On each side of a robot's forearm a belt runs in a shallow bay that must be closed against dust and fingers, by one design for both sides. From the wrist axis, the bay has a round front end of 53 mm radius, is 106 mm wide and reaches 223 mm to the rear; seven M4 threads lie in its flat rim, in bosses of 5.5 mm radius that stand into the bay from its wall, at (51, 0), (−30, ±51), (−126, ±51) and (−201, ±39) mm, under a gasket that is 0.5 mm thick when squeezed. The pulleys, centred on the wrist axis and either 122.5 or 185 mm behind it, stand 9.6 mm out of the rim with their end screws; the rim is 70 mm from the forearm's centreline, nothing may reach further than 110 mm from that line, and 800 are needed a year.

The cover must clear the pulleys and yet stay low, because the forearm goes through machine openings. It is 15 mm high with a 4 mm roof. On its gasket the inside is 11.5 mm above the rim, 1.9 mm over the pulleys' screws. The crown is then 85.5 mm from the centreline, and the sloping flanks keep every edge within about 95 mm.

The outline is a long oval with a 59 mm radius at the wrist and a blunt rear end at 229 mm, so it overlaps the bay by 6 mm. It is symmetrical and long enough for either pulley spacing, so one pattern serves both sides.

I cast it in A356 and face only the rim, which is about 14 mm wide and covers the gasket. Seven notches of 9 mm are milled down to 3 mm seats, so short M4 screws hold it and their heads lie below the crown.

CAD program (CadQuery, mm):

```python
"""Wrist cover."""

import cadquery as cq

STOCK = 2.5  # left on cast faces that are machined
CLEARANCE = {3: 3.4, 4: 4.5, 5: 5.5, 6: 6.6, 8: 9, 10: 11, 12: 13.5, 14: 15.5}


def mirrored(*points):
    """Each point and its image across the x axis."""
    return [(x, side * y) for x, y in points for side in ((1, -1) if y else (1,))]


COVER_WALL = 4
OVAL = [(-125, 59), (-160, 57), (-190, 51.5), (-210, 42.5), (-223, 28), (-229, 0)]  # the cover's rear half, from the wrist axis
OVAL_R, OVAL_H, OVAL_EDGE, OVAL_CROWN, OVAL_SEAT = 59, 15, 3, 17, 3
OVAL_SCREWS = mirrored((51, 0), (-30, 51), (-126, 51), (-201, 39))
OVAL_NOTCH_D = 9


def oval_outline(inset, z, tail=0):
    """The wrist cover's outline, from the wrist axis; tail draws its rear end in further."""
    r, (start, _), (end, _) = OVAL_R - inset, OVAL[0], OVAL[-1]
    shrink = (end + inset + tail - start) / (end - start)
    rear = [(start + (x - start) * shrink, y * r / OVAL_R) for x, y in OVAL]
    return (
        cq.Workplane("XY", origin=(0, 0, z))
        .moveTo(start, -r)
        .lineTo(0, -r)
        .threePointArc((r, 0), (0, r))
        .lineTo(start, r)
        .spline(
            [*rear[1:], *[(x, -y) for x, y in rear[-2::-1]]],
            tangents=[(-1, 0), (1, 0)],
            includeCurrent=True,
        )
        .close()
        .val()
    )


def wrist_cover_casting():
    outside = [
        oval_outline(inset, z, tail)
        for inset, z, tail in ((0, -STOCK, 0), (0.4, OVAL_EDGE, 0), (OVAL_CROWN, OVAL_H, 4))
    ]
    inside = [
        oval_outline(inset, z, tail)
        for inset, z, tail in ((13, -STOCK, -1), (21, OVAL_H - COVER_WALL, 1))
    ]
    cavity = cq.Workplane(obj=cq.Solid.makeLoft(inside, True))
    return cq.Workplane(obj=cq.Solid.makeLoft(outside, True)).cut(cavity)


cover = wrist_cover_casting().cut(cq.Workplane("XY").rect(1200, 1200).extrude(-40))

result = (
    cover.copyWorkplane(cq.Workplane("XY", origin=(0, 0, OVAL_H)))
    .pushPoints(OVAL_SCREWS)
    .cboreHole(CLEARANCE[4], OVAL_NOTCH_D, OVAL_H - OVAL_SEAT)
)
```
